- Function: carries two folding propeller blades on a drone motor's bell.
- Datum: centre of the motor's top face, z up, blades along x.
- Motor: 4 mm pilot on the axis and two M3 threads at y = ±6.
- Blades: pivots at x = ±19; the rotor is 533 across. Each eye is 22 across and 6 thick, and turns on an 8 mm bush that is 8 long. Two 0.5 washers and a spring washer, 1 high when fitted, fill the rest.
- A cap lies over bushes and hub. M4 screws come down through cap and bushes and must find their thread here.
- Blades swing 116 degrees either way for folding.
- At 5,000 rpm each blade pulls outward with about 1,000 N and lifts 25 N.
- Outdoors, in chemical mist.
- Yearly need: 64,000.

At 64,000 a year a die casting in A380 gives the shape directly. Only the holes are drilled, all in one jig, which keeps both pivots true to the pilot. Black paint protects it from the mist.

The base is a bar 58 x 20 x 6.5 mm with round ends centred on the pivots. With lift at about 0.7 of the rotor's radius, each blade bends it at the M4 hole by 25 N × 0.167 m = 4.2 N m, or about 37 MPa in the 16 mm left there. The blade's pull adds 1,000 / (16 × 6.5) = 10 MPa. It acts at the eye's mid-height, 6.75 mm above the bar's middle, and so also bends the bar the other way: by 1,000 N × 6.75 mm = 6.75 N m, or 60 MPa, if the cap takes no share. With full lift that leaves 60 - 37 + 10 = 33 MPa; at full speed without lift it is 70 MPa, under half of the 160 MPa or so at which A380 yields.

A central block rises 8 mm above the bar, level with the bushes. The cap therefore clamps bushes and block solid while the eyes stay free. The block is only 7.2 mm wide, which leaves 4.4 mm to each eye. It is 18.4 mm long, to take both M3 screws. The bar's 6.5 mm also gives the M4 screws their thread.

The model, in build123d:

```python
"""Hub."""

import math
from build123d import *

M3_CLEAR = 3.4
BLADE_PIVOT = 19
HUB_SCREW = 6
HUB_PILOT = 4
HUB_L = 58
HUB_W = 20
HUB_T = 6.5
BLADE_BUSH_L = 8
HUB_H = HUB_T + BLADE_BUSH_L
Z = Vector(0, 0, 1)
ADD = Mode.ADD
CUT = Mode.SUBTRACT


def tan(degrees):
    return math.tan(math.radians(degrees))


def oblong(x0, x1, y0, y1):
    return [(x0, y0), (x1, y0), (x1, y1), (x0, y1)]


def outline(points, r=0, plane=Plane.XY, inset=0):
    """A sketch of a polygon with corners of radius r, drawn in all round by inset."""
    area = sum(a[0] * b[1] - b[0] * a[1] for a, b in zip(points, points[1:] + points[:1]))
    given, corners = [Vector(p) for p in (points if area > 0 else points[::-1])], []
    for before, at, after in zip(given[-1:] + given, given, given[1:] + given[:1]):
        a, b = (at - before).normalized(), (after - at).normalized()
        hand = math.copysign(1, a.cross(b).Z)
        inward, radius = Z.cross(a + b) / (1 + a.dot(b)), hand * r - inset if r else 0
        centre = at + inward * (inset + radius)
        corners.append([centre - Z.cross(way).normalized() * radius for way in (a, a + b, b)])
    with BuildSketch(plane) as sketch:
        with BuildLine():
            for corner, following in zip(corners, corners[1:] + corners[:1]):
                if r:
                    ThreePointArc(*corner)
                Line(corner[2], following[0])
        make_face()
    return sketch.sketch


def pad(points, height, draft=0, r=0, plane=Plane.XY, both=False, mode=ADD):
    """Feature: an outline extruded from a plane, narrowing by its draft."""
    with BuildPart() as prism:
        if draft and r:
            loft([outline(points, r), outline(points, r, Plane.XY.offset(abs(height)), abs(height) * tan(draft))], ruled=True)
        else:
            extrude(outline(points, r), amount=abs(height), dir=Z, taper=draft)
        if both or height < 0:
            mirror(about=Plane.XY, mode=ADD if both else Mode.REPLACE)
    add(plane.location * prism.part, mode=mode)


def peg(at, way, d, length, draft=0, mode=ADD):
    """Feature: a round boss, d across at its root, narrowing by its draft."""
    plane = Plane(Vector(*at), z_dir=way)
    add(Solid.make_cone(d / 2, d / 2 - length * tan(draft), length, plane) if draft else Solid.make_cylinder(d / 2, length, plane), mode=mode)


def bore(at, way, d, length, draft=0):
    peg(at, way, d, length, draft, CUT)


HUB_HOLES = [(0, HUB_SCREW, M3_CLEAR), (0, -HUB_SCREW, M3_CLEAR), (0, 0, HUB_PILOT + 0.1)]


def hub_bar(thickness, edge):
    with BuildPart() as bar:
        with BuildSketch():
            SlotOverall(HUB_L, HUB_W)
        extrude(amount=thickness, taper=2)
        fillet(bar.edges().group_by(Axis.Z)[-1], edge)
    return bar.part


drilled = True

with BuildPart() as hub:
    add(hub_bar(HUB_T, 0.4))
    pad(oblong(-3.6, 3.6, -9.2, 9.2), HUB_H - HUB_T, 2.5, 1.5, Plane.XY.offset(HUB_T))
    if drilled:
        for x, y, d in HUB_HOLES + [(s * BLADE_PIVOT, 0, 4) for s in (-1, 1)]:
            bore((x, y, 0), Z, d, HUB_H)

result = hub.part
```
